This is the deck of a wheeled lifting manipulator, 60 a year. Measure from the centre of its top face.

- Column foot: eight M16 screws at the corners and mid-sides of a 540 mm square.
- Outriggers along the diagonals: M16 screws at radii 686 and 785 mm.
- Castors underneath, centred at x ±545, y ±495: plates 80 × 105 mm, M10 screws on 60 × 80 mm.
- Push hoop: two 96 mm square feet at x ±300, y 548, each with M8 screws on a 72 mm square.

The column brings 4.4 kN m of tilting moment from any side. The deck also serves as ballast, so I want at least 200 kg here. Stay clear of the 100 mm foot pads, which stand 1,025 mm out on the diagonals. Four stiffening ribs will be welded underneath. Expect coolant and dust.

Weight is wanted, so plain S235 plate is the cheapest answer: 1,200 × 1,200 × 20 mm weighs 226 kg. The outline follows from what stands on it. The hoop feet reach 596 mm from the centre and the castor plates 585 mm, so a 600 mm half-width just holds them.

With 4.4 kN m across the full width, the section modulus of 80 cm³ gives 55 MPa before the ribs help.

All 40 holes are tapped through: sixteen M16, sixteen M10 and eight M8. The 20 mm thickness gives the M16 screws up to 1.25 diameters of thread, and nobody has to hold nuts under the deck.

The blank is laser-cut with 25 mm corner radii. The holes are drilled in a jig after the ribs are welded, so weld shrinkage does not move them. Then the threads are plugged and the plate is powder coated.

The model, in CadQuery:

```python
"""Base plate. The origin is the centre of the underside; the top face, from which the brief measures, lies at z = 20."""

import math
import cadquery as cq

BASE = 1200
BASE_T = 20
BASE_R = 25
CASTOR_X = 545
CASTOR_Y = 495
CASTOR_HOLES = (30, 40)
LEG_BOLTS = (686, 785)
HOOP_W = 600
HOOP_Y = 548
HOOP_SCREWS = 36
FOOT_BOLTS = 270
SIDES = (1, -1)


def polar(radius, angle, centre=(0, 0)):
    return centre[0] + radius * math.cos(math.radians(angle)), centre[1] + radius * math.sin(math.radians(angle))


def corners(x, y, centre=(0, 0)):
    return [(centre[0] + i * x, centre[1] + j * y) for i in SIDES for j in SIDES]


DIAGONALS = (45, 135, 225, 315)
FOOT_BOLT_SPOTS = [(i * FOOT_BOLTS, j * FOOT_BOLTS) for i in (-1, 0, 1) for j in (-1, 0, 1) if i or j]
LEG_BOLT_SPOTS = [polar(radius, angle) for angle in DIAGONALS for radius in LEG_BOLTS]
CASTOR_SPOTS = [(i * CASTOR_X, j * CASTOR_Y) for j in (-1, 1) for i in SIDES]
CASTOR_SCREW_SPOTS = [spot for centre in CASTOR_SPOTS for spot in corners(*CASTOR_HOLES, centre)]
HOOP_SPOTS = [(side * HOOP_W / 2, HOOP_Y) for side in SIDES]
HOOP_SCREW_SPOTS = [spot for centre in HOOP_SPOTS for spot in corners(HOOP_SCREWS, HOOP_SCREWS, centre)]

plate = (
    cq.Workplane("XY")
    .box(BASE, BASE, BASE_T, centered=(True, True, False))
    .edges("|Z")
    .fillet(BASE_R)
    .faces(">Z")
    .workplane(origin=(0, 0, BASE_T))
    .pushPoints(FOOT_BOLT_SPOTS + LEG_BOLT_SPOTS)
    .hole(16)
    .faces(">Z")
    .workplane(origin=(0, 0, BASE_T))
    .pushPoints(CASTOR_SCREW_SPOTS)
    .hole(10)
    .faces(">Z")
    .workplane(origin=(0, 0, BASE_T))
    .pushPoints(HOOP_SCREW_SPOTS)
    .hole(8)
)

result = plate
```
